- Job: carries the bearing housing of a lifting arm's column on its pedestal.
- Datum: the pedestal's top face, 250 mm across, with four M12 threads on a 210 mm circle and a 116 mm register.
- Housing: a steel tube. Its 130 mm seat starts at the datum; the 140 mm shoulder above the seat can be cut at any height to suit. Its own spigot enters the register.
- Access: a brake disc lies 140 mm above the datum, with a 14 mm hole over each thread. Only a key can pass.
- Load: 3.2 kN m of overturning from any side, since the arm turns all round.
- The column must stand square to the pedestal.
- Surroundings: stone dust and splashed water.
- 50 a year.

The overturning moment sets the thickness. The rim outside the housing is too limber to tip on, so the joint tips about the housing's own edge, 65 mm from the axis. The farthest screw is 170 mm from there and the two side ones 65, so the farthest pulls 3.2 kN m x 170 / (170² + 2 x 65²), or 14.6 kN. That force acts 40 mm outside the housing, on a quarter of its circumference, about 102 mm. At 14 mm thick this gives 580 N m / 3.3 cm³, or about 175 MPa, which S235 carries, 1.3 times under its yield point.

The ring is laser-cut from plate and welded to the housing; the bore is 130.3 to slip over the 130 seat. Welding pulls a flange out of square, so it starts 1 mm thicker and is faced true to the housing afterwards.

Four 13.5 mm holes on the 210 circle are countersunk for M12 socket screws, which a key can turn through the disc. The sinks are 6.7 deep and leave 7.3 mm of plate under them. The outside matches the pedestal's 250. Zinc plating follows the welding.

The part in build123d (millimetres):

```python
"""Housing flange."""

from build123d import *

CLEAR = {3: 3.4, 4: 4.5, 5: 5.5, 6: 6.6, 8: 9, 10: 11, 12: 13.5, 16: 17.5}
SINK = 2.24  # head of an ISO 10642 screw, in diameters
WELD_PLAY = 0.3  # round a tube that is welded into a hole
FLANGE_D = 250
FLANGE_T = 14
FLANGE_CIRCLE = 210
HOUSING_SEAT = 130


def ring(outside, inside, z=0):
    with BuildSketch(Plane.XY.offset(z)) as section:
        Circle(outside / 2)
        Circle(inside / 2, mode=Mode.SUBTRACT)
    return section.sketch


with BuildPart() as p:
    extrude(ring(FLANGE_D, HOUSING_SEAT + WELD_PLAY), FLANGE_T)
    with Locations((0, 0, FLANGE_T)), PolarLocations(FLANGE_CIRCLE / 2, 4):
        CounterSinkHole(CLEAR[12] / 2, SINK * 12 / 2, counter_sink_angle=90)

result = p.part
```
